Under the 25 mm bed plate of a sheet folding machine stands a part that keeps the bed from sagging when the clamp presses on it with 120 kN, spread over 1830 mm. Measured from the machine's middle, the fold line and the floor, it joins side plates at 1013.5 mm to each side, has its front face 75 mm behind the fold line and meets the bed plate at 870 mm height; a crank sweeps through it from 85 to 193 mm right of the middle and down to 708 mm, between two bearing cheeks welded behind it whose inner faces lie at 75 and 205 mm. A front cover is screwed on with M6 at 250 and 750 mm to each side, 535 mm high, a cable passes in a 25 mm grommet 985 mm to the right, 630 mm high, and 150 pieces are needed a year.

This plate works as a beam on edge, so depth matters most: it is 400 mm deep, 25 mm thick and 2027 mm long, to fill the space between the side plates.

The crank needs a gap in it. The slot is open at the top, 130 mm wide and 170 mm deep, which clears the sweep by at least 10 mm at the sides and 8 mm below. Its edges line up with the cheeks' inner faces, so the cheeks still have plate to be welded to. The lower corners are rounded to 10 mm.

Below the slot 230 mm remain. The moment there is at most 60 kN × 0.556 m = 33.4 kN m, and 33.4 kN m / 220,000 mm³ = 152 MPa, even without help from the bed plate. S355 carries that and welds well.

The outline is plasma cut. The cable hole and four blind M6 holes are drilled in a jig; tapped holes need no nuts behind.

The part in CadQuery (millimetres):

```python
"""Bed web. x runs to the right from the machine's middle, y to the rear from the fold line, and z up from the fold line, which lies 920 above the floor."""

import cadquery as cq

FOLD_Z = 920
SIDE_X, SIDE_T = 1026, 25
INSIDE = SIDE_X - SIDE_T / 2
COVER_SCREW = 6
COVER_TOP_SCREWS_X = (-750, -250, 250, 750)
COVER_TOP_SCREW_Z = 535
BED_T = 25
BED_H = -25
WEB_Y, WEB_T, WEB_H = 75, 25, -450
DRIVE_X = 140
DRIVE_GAP = 130
HOME_CABLE = (985, 630)
HOME_CABLE_D = 25
PITCH = {4: 0.7, 5: 0.8, 6: 1, 8: 1.25, 10: 1.5, 12: 1.75, 16: 2, 20: 2.5, 24: 3, 27: 3}


def tap_drill(d, pitch):
    return round(d - pitch, 1) if d < 14 else round(4 * (d - pitch)) / 4


def tap(body, places, d, depth):
    """Blind tapped holes, drilled three pitches deeper than the thread."""
    drill_d = tap_drill(d, PITCH[d])
    drill_depth = depth + 3 * PITCH[d]
    hole = (
        cq.Workplane("XY")
        .polyline([
            (0, 0),
            (d / 2, 0),
            (d / 2, depth),
            (drill_d / 2, depth),
            (drill_d / 2, drill_depth),
            (0, drill_depth + 0.3 * drill_d),
        ])
        .close()
        .revolve(360, (0, 0), (0, 1))
    )
    for place in places:
        body = body.cut(hole.translate(place))
    return body


front = cq.Workplane("XZ", origin=(0, WEB_Y, 0))

web_top = BED_H - BED_T
piece = (
    front.center(0, (WEB_H + web_top) / 2)
    .rect(2 * INSIDE, web_top - WEB_H)
    .extrude(-WEB_T)
)

# the crank swings through
window = (
    front.center(DRIVE_X, -110)
    .rect(DRIVE_GAP, 220)
    .extrude(-WEB_T)
    .edges("|Y")
    .fillet(10)
)
piece = piece.cut(window)

cable_hole = (
    front.center(HOME_CABLE[0], HOME_CABLE[1] - FOLD_Z)
    .circle(HOME_CABLE_D / 2)
    .extrude(-WEB_T)
)
piece = piece.cut(cable_hole)

piece = tap(piece, [(x, WEB_Y, COVER_TOP_SCREW_Z - FOLD_Z) for x in COVER_TOP_SCREWS_X], COVER_SCREW, 12)

result = piece
```
